- End stop for a motor-driven carriage on a rail.
- It lies across the ends of two bars under the rail. Each bar is 38.1 wide and 25.4 high, centred at x ±69.85, its top level with the rail's underside, with an M6 thread in the middle of its end.
- Two rubber buffers, 15 in diameter, strike it at x ±122, centred 4.5 below the rail's underside. They push it away from the bars with up to 870 N each, when the drive stalls at full force.
- An inductive sensor looks down at x 118 from 2 above the underside's level and must see metal.
- It comes off with a spanner when the carriage has to run on to the next rail.
- Room along the rail: 30.
- Workshop dust and knocks; 25 a year.

The buffers strike 52 mm outside the screws, so this is a short cantilever at each end. At 870 N the moment at a screw is 45 N m. A bar 25.4 x 6.35 with a 6.6 hole has 126 mm³ of section modulus there, which gives about 360 MPa. Mild steel would bend. Wear plate of 450 HB takes it at the same thickness and shrugs off knocks.

The bar is a flat blank, so the laser cuts outline and both holes at once, with nothing to machine afterwards. It is 295 long, which carries it 18 past the buffers' outer edges and well under the sensor. Its height matches the bars behind it, so the top edge lies where the sensor looks. Corners have a 6 mm radius because people reach past them. Paint keeps off rust.

The model, in CadQuery:

```python
"""Stop bar: x across the rail, y upright, z along the rail away from the bars. The origin is the middle of the face that lies on the bars, 12.7 below the rail's underside."""

import cadquery as cq

SIDES = (-1, 1)
CLEARANCE = {3: 3.4, 4: 4.5, 5: 5.5, 6: 6.6, 8: 9, 10: 11}
RAIL_BODY = 88.9
BAR_W = 38.1
BAR_H = 25.4
BAR_X = RAIL_BODY - BAR_W / 2
STOP_L, STOP_T, STOP_R = 295, 6.35, 6

result = (
    cq.Workplane("XY")
    .rect(STOP_L, BAR_H)
    .extrude(STOP_T)
    .edges("|Z")
    .fillet(STOP_R)
    .faces(">Z")
    .workplane(origin=(0, 0, 0))
    .pushPoints([(s * BAR_X, 0) for s in SIDES])
    .hole(CLEARANCE[6])
)
```
